In an ironless motor the magnet stands still and a coil cup turns round it. This is that magnet, for a 12 V motor made 2,000 times a year. Distances run back from the collar on the tube that carries it.

- Field: two poles across the diameter, about 0.19 mWb each, with a steel housing of 23 mm bore as the return path.
- Tube: 9.9 mm across and 20 mm long behind the collar, which is 12 mm across. It holds the rotor's bearings, so it must not be squeezed or bent.
- Coil: bore 17.5 mm, turning at about 5,300 rpm with 0.25 mm of air to the magnet.
- Coil plate: turns from 20.6 mm on.
- Load: 16 mNm of reaction torque.
- Air at 0 to 60 °C, with brush dust. Loose flakes in the air gap would jam the rotor.

The coil's bore less 0.25 mm of air on each side gives a 17 mm diameter. The length is 20 mm, flush with the tube's end and 0.6 mm clear of the turning coil plate.

Even without a bore, 0.19 mWb through that section means 0.19 mWb/(17 × 20 mm²) = 0.56 T. Ferrite, with a remanence near 0.4 T, cannot give that, so the material is NdFeB. It is pressed, sintered and then ground, since sintering alone would not hold the air gap. A nickel coat stops it from rusting and shedding flakes. The grade is N35SH, good to about 150 °C: plain grades stop at about 80 °C, which leaves too little margin beside a warm coil in air at 60 °C.

The bore is 10 mm, which leaves 0.05 mm for glue all round the tube. A press fit would put this brittle ring in tension and squeeze the bearing seats. Glue is ample: 16 mNm at a radius of 5 mm is 3.2 N, spread over about 600 mm².

All four edges have 0.3 mm chamfers, because sharp ones would chip.

CAD program (CadQuery, mm):

```python
"""Field magnet. Two poles, across the diameter."""

import cadquery as cq

EDGE = 0.3
TUBE_D = 10
MAGNET_D, MAGNET_L = 17, 20  # 0.19 mWb a pole, 1.3 T in the housing's wall

result = (
    cq.Workplane("XY")
    .circle(MAGNET_D / 2)
    .circle(TUBE_D / 2)
    .extrude(MAGNET_L)
    .edges("%CIRCLE")
    .chamfer(EDGE)
)
```
